Two of these tie the side rails of a stair-climbing wheelchair carrier together and carry its battery case; 800 are needed a year. The rails' inner faces are 164 mm apart, and each has two holes for M6 screws, 18 and 34 mm behind the member's front face and 15 mm below the case's floor. The case is 161 mm wide and weighs 8.5 kg. At the front member, two 5 mm studs in its floor drop in 55 mm either side of the middle and 16 mm ahead of the front face. At the rear one, a clip is held by two M5 screws, 40 mm either side of the middle and 20 mm below the floor. A track's load can roll its rail inward with 40 N m. Wet grit gets in.

The member must space the rails, resist their roll and give the case a floor. A blank of 2.5 mm S235, laser-cut and folded, and two welded end plates do all three: the blank makes a 30 mm high web and a top flange reaching 28 mm forward under the case, and the plates take the rail screws.

The flange and its fold stop 1 mm short of the plates, which leaves the web alone at each end. There the web is only 24 mm high, and 40 N m gives 40,000 / 240 = 167 MPa, against a yield of 235 MPa.

Ears folded from the same blank wouldn't hold that roll. The rail screws sit 18 and 34 mm behind the web's front, so the roll would twist each ear, a strip of 24 x 2.5 mm: 40,000 / 47 = 850 MPa of shear, where S235 yields at 136 MPa. So each end is an 8 mm plate of S235, 24 mm high, from 5 mm ahead of the web's front to 44 mm behind it. The web, cut to 148 mm, is welded between the two plates along both its faces, with a throat of 2.5 mm. The twist then gives 40,000 / 410 = 98 MPa. The thicker ends need rail screws of M6 x 25, where folded ears would take M6 x 20.

Both places get the same piece. It has the 6 mm stud holes in its flange and the 6.4 mm holes for M5 clinch nuts in its web, and each place uses one pair. Zinc plating, done after the welding, keeps off rust.

The model, in CadQuery:

```python
"""Cross member. Its top flange carries the battery case; the origin is on the front of its web, at the top."""

import cadquery as cq

SIDES = (1, -1)  # right, left
CLEAR = {3: 3.4, 4: 4.5, 5: 5.5, 6: 6.6, 8: 9.0, 12: 13.0}
CLINCH_HOLE = {4: 5.4, 5: 6.4, 6: 8.75}
RAIL_X = 82
CROSS_HOLES, CROSS_BOLT_Z = (18, 34), 61
BOX_Z = (76, 174.8)
CROSS_T, CROSS_H, CROSS_TOP = 2.5, 30, 28
END_T, END_Y = 8, (-5, 44)  # the welded end plates: thickness, and reach from the web's front
BOX_STUD = (55, 16)  # from the middle, and ahead of the front cross member's web
CLIP_SCREW = 40

t, r = CROSS_T, 2 * CROSS_T
half, upright = RAIL_X - END_T, (-CROSS_H, -r - 1)  # half the web's length; bottom and top of its ends and of the plates
height = upright[1] - upright[0]

web = (
    cq.Workplane("XY", origin=(0, 0, upright[0]))
    .center(0, t / 2)
    .rect(2 * half, t)
    .extrude(height)
)

# welded along both faces of the web, throat 2.5
plates = (
    cq.Workplane("XY", origin=(0, 0, upright[0]))
    .pushPoints([(s * (half + END_T / 2), sum(END_Y) / 2) for s in SIDES])
    .rect(END_T, END_Y[1] - END_Y[0])
    .extrude(height)
)

# the bent sheet: web and top flange
sheet = (
    cq.Workplane("YZ")
    .moveTo(t, -CROSS_H)
    .lineTo(t, -r)
    .tangentArcPoint((t - r, 0), relative=False)
    .lineTo(-CROSS_TOP, 0)
    .lineTo(-CROSS_TOP, -t)
    .lineTo(t - r, -t)
    .tangentArcPoint((0, -r), relative=False)
    .lineTo(0, -CROSS_H)
    .close()
    .extrude(half - 1, both=True)
)

bolt_holes = (
    cq.Workplane("YZ")
    .pushPoints([(y, CROSS_BOLT_Z - BOX_Z[0]) for y in CROSS_HOLES])
    .circle(CLEAR[6] / 2)
    .extrude(RAIL_X, both=True)
)
clip_holes = (
    cq.Workplane("XZ")
    .pushPoints([(s * CLIP_SCREW, -CROSS_H * 2 / 3) for s in SIDES])
    .circle(CLINCH_HOLE[5] / 2)
    .extrude(-t)
)
stud_holes = (
    cq.Workplane("XY")
    .pushPoints([(s * BOX_STUD[0], -BOX_STUD[1]) for s in SIDES])
    .circle(6 / 2)
    .extrude(-t)
)

result = (
    web.union(plates)
    .union(sheet)
    .cut(bolt_holes)
    .cut(clip_holes)
    .cut(stud_holes)
)
```
